A walking robot's body is two decks joined by upright walls. The foremost wall also carries the neck, on which a gripper lifts drink cans.

Measured from the centre of the wall's front face, it must suit:
- deck inner faces at 35 mm above and below. Each deck has two 3.4 mm holes, 6.5 mm behind the front face and 18.5 mm to either side, with screws driven from outside the body;
- deck ends 53 mm wide;
- a neck bracket on the front face, 35.3 mm wide and 24 mm high, with four captive M2 nuts on a 16 mm square, all about the centre;
- small accessories that users add themselves.

Lifting a full can puts a moment of 0.85 N m on the neck bracket, tipping it forward. The inside of the body is hard to reach once the second deck is on. A hundred are needed each year, for dry indoor use.

One channel does the whole job: a web for the neck and a flange for each deck. It is 1.5 mm 5052, laser cut and folded twice, 70 mm over the flanges and 52 mm wide, so that it stays within the deck ends.

A loose nut would be hard to hold inside the body, so the flanges have 4.2 mm holes for self-clinching M3 nuts. With the holes 6.5 mm from the face, a 6.3 mm nut sits just clear of the bend. The holes' edges are only 1.4 mm from it, and folding could pull them oval, so they are laser cut at 3 mm and drilled to 4.2 mm after folding. The flanges are 12.5 mm deep, leaving sheet all round the nut.

The neck's nuts are in its own bracket, so the web needs only 2.2 mm holes. The 0.85 N m gives about 12 N at each deck. At the upper row of holes, 27 mm away, that is 18 MPa, far below yield. A 9.5 mm round hole and two slanted slots, 18 × 3 mm, are meant for accessories. The slots keep about 14 mm of their length clear of the neck bracket. The round hole's centre is 22 mm above the middle of the wall, which puts its edge 5 mm clear of both the bracket and the upper bend. At 16 mm the bracket would cover the lowest 0.75 mm of the hole, and an accessory that fills it would not go in.

The part in build123d (millimetres):

```python
"""Front wall."""

from build123d import *

SHEET = 1.5
BEND_R = 1.5
FOLD = BEND_R + SHEET  # from a web's outer face to the flat of its flange
CORNER_R = 1
M2_HOLE = 2.2
CLINCH_HOLE = 4.2
SQUARE = 16  # the neck bracket is held by four M2 screws on this square
DECK_GAP = 70
TAB_L, TAB_HOLE = 12.5, 6.5
WALL_W, WALL_SCREWS = 52, (-18.5, 18.5)
WALL_HOLE, WALL_HOLE_Z = 9.5, 22  # midway between the neck bracket and the upper bend
WALL_SLOT_L, WALL_SLOT_W, WALL_SLOT_AT = 18, 3, 23.5
BOTH = (1, -1)
SQUARE_HOLES = [(a * SQUARE / 2, b * SQUARE / 2) for a in BOTH for b in BOTH]


def channel(span, depth):
    """Section of a folded channel: the web's outer face on x = 0, flanges toward +x, span over their outer faces."""
    with BuildSketch() as section:
        with Locations((depth, 0)):
            RectangleRounded(2 * depth, span, FOLD)
            RectangleRounded(2 * (depth - SHEET), span - 2 * SHEET, BEND_R, mode=Mode.SUBTRACT)
        Rectangle(2 * depth, span, mode=Mode.INTERSECT)
    return section.sketch


def front_wall_openings():
    """Across and up: the holes for the neck, and a round hole and two slanted slots for accessories."""
    with BuildSketch() as openings:
        with Locations(*SQUARE_HOLES):
            Circle(M2_HOLE / 2)
        with Locations((0, WALL_HOLE_Z)):
            Circle(WALL_HOLE / 2)
        with PolarLocations(WALL_SLOT_AT, 2, -45):
            SlotOverall(WALL_SLOT_L, WALL_SLOT_W)
    return openings.sketch


span = DECK_GAP
depth = TAB_L
width = WALL_W
openings = front_wall_openings()
hole_at = TAB_HOLE
hole_ys = WALL_SCREWS
hole_d = CLINCH_HOLE
corner = CORNER_R

with BuildPart() as part:
    with BuildSketch(Plane.XZ):
        add(channel(span, depth))
    extrude(amount=width / 2, both=True)
    fillet(part.edges().filter_by(Axis.Z).group_by(Axis.X)[-1], corner)
    with BuildSketch(Plane.YZ):
        add(openings)
    extrude(amount=SHEET, mode=Mode.SUBTRACT)
    with Locations(*[(hole_at, y) for y in hole_ys]):
        Cylinder(hole_d / 2, span, mode=Mode.SUBTRACT)

result = part.part
```
